The hollow output shaft of a small worm gearbox carries the gear rim and turns the customer's shaft, which may enter from either side. Measured from the rim's middle plane, the ends lie at 39 mm each way.

The customer's shaft is 18 mm with a 6 mm key and needs an 18 H7 bore with a keyway 20.8 mm across. Two bearings of 30 mm bore, 13 mm wide, have their inner faces at 16.5 mm on each side. 30 mm lip seals run between 30.5 and 37.5 mm.

The bronze rim is 14 mm wide with a 38 H7 bore and a keyway 6 mm wide and 2.8 mm deep. It must stay fixed under 84 Nm at stall and 410 N along the axis, both ways. One bearing can see 3.6 kN. Speed is 47 rpm, in oil, and 30,000 are built a year.

Ductile iron, turned from continuously cast bar, is strong enough here and keeps the bronze to the rim. Even if the bore were as wide as its keyway's corners, 84 Nm would give only about 31 MPa of shear under a bearing.

The rim is pressed onto a 38.06 mm seat against a 43 mm collar. The collar takes thrust one way and the press fit the other. A tapered pilot leads the rim on, and the 36 mm bearing shoulder lets it pass.

A 6 x 6 x 18 mm key backs up the fit. Its seat lies opposite the bore's keyway, which leaves 6.2 mm of iron under it; on the same side there would be 3.7 mm.

The bore fits the customer's shaft over 25 mm at each end, behind a 1 mm chamfer, and is relieved to 18.6 mm between. Its keyway runs right through, so that it can be broached. Both journals and the rim seat have reliefs and are ground on one mandrel.

The part in CadQuery (millimetres):

```python
"""Output hub."""

import cadquery as cq

SPIGOT_Y = 39
WALL_Y = 17
HUB_BORE, HUB_KEY, HUB_KEY_ACROSS = 18, 6, 20.8  # DIN 6885
HUB_LAND, HUB_RELIEF_D, HUB_SHOULDER_D = 26, 18.6, 36
RIM_BORE, RIM_TIGHT, HUB_COLLAR_D, HUB_COLLAR_Y = 38, 0.06, 43, 11
RIM_KEY_L = 18
KEYSEAT_DEPTH = 3.5
OUTPUT_BEARING = (30, 55, 13, 38)
TIGHT = 0.01
SHIM_T = 0.5
HUB_SHOULDER_Y = WALL_Y - SHIM_T
WHEEL_W = 14


def turned(*profile):
    """A solid of revolution from (radius, height) corners."""
    solid = cq.Workplane("XZ").polyline(profile).close().revolve(360, (0, 0, 0), (0, 1, 0))
    return solid.rotate((0, 0, 0), (0, 0, 1), 100)


def journal(d, end, shoulder, shoulder_d):
    """(radius, place) from a shaft's end to the top of its shoulder: lead-in, ground seat and grinding relief."""
    r, way = (d + TIGHT) / 2, 1 if shoulder > end else -1
    return [(r - 0.9, end), (r, end + way * 1.4), (r, shoulder - way * 2.5),
            (r - 0.25, shoulder - way * 1.5), (r - 0.25, shoulder), (shoulder_d / 2, shoulder)]


def hub_outline():
    """From each end to the collar: the near one over the rim's seat, with its pilot and grinding relief"""
    seat, face, shoulder, collar = (RIM_BORE + RIM_TIGHT) / 2, WHEEL_W / 2, HUB_SHOULDER_D / 2, HUB_COLLAR_D / 2
    end = [*journal(OUTPUT_BEARING[0], SPIGOT_Y, HUB_SHOULDER_Y, HUB_SHOULDER_D), (shoulder, HUB_COLLAR_Y)]
    rim_seat = [(seat - 0.3, HUB_COLLAR_Y - 1), (seat, face), (seat, 1.5 - face), (seat - 0.2, 0.8 - face), (seat - 0.2, -face)]
    return [*end, *rim_seat, (collar, -face)], [(r, -y) for r, y in (*end, (collar, HUB_COLLAR_Y))]


def make_key():
    return (
        cq.Workplane("ZY")
        .workplane(offset=RIM_BORE / 2 - KEYSEAT_DEPTH)
        .slot2D(RIM_KEY_L, HUB_KEY)
        .extrude(HUB_KEY)
    )


bore, land = HUB_BORE / 2, SPIGOT_Y - HUB_LAND
inside = [(HUB_RELIEF_D / 2, land - 1), (bore, land), (bore, SPIGOT_Y - 1), (bore + 1, SPIGOT_Y)]
near, far = hub_outline()
keyway = cq.Workplane("XY").box(HUB_KEY_ACROSS - bore, HUB_KEY, 2 * SPIGOT_Y, centered=(False, True, True))
hub = (
    turned(*inside, *near, *reversed(far), *[(r, -y) for r, y in reversed(inside)])
    .cut(keyway)
    .cut(make_key())
)

result = hub
```
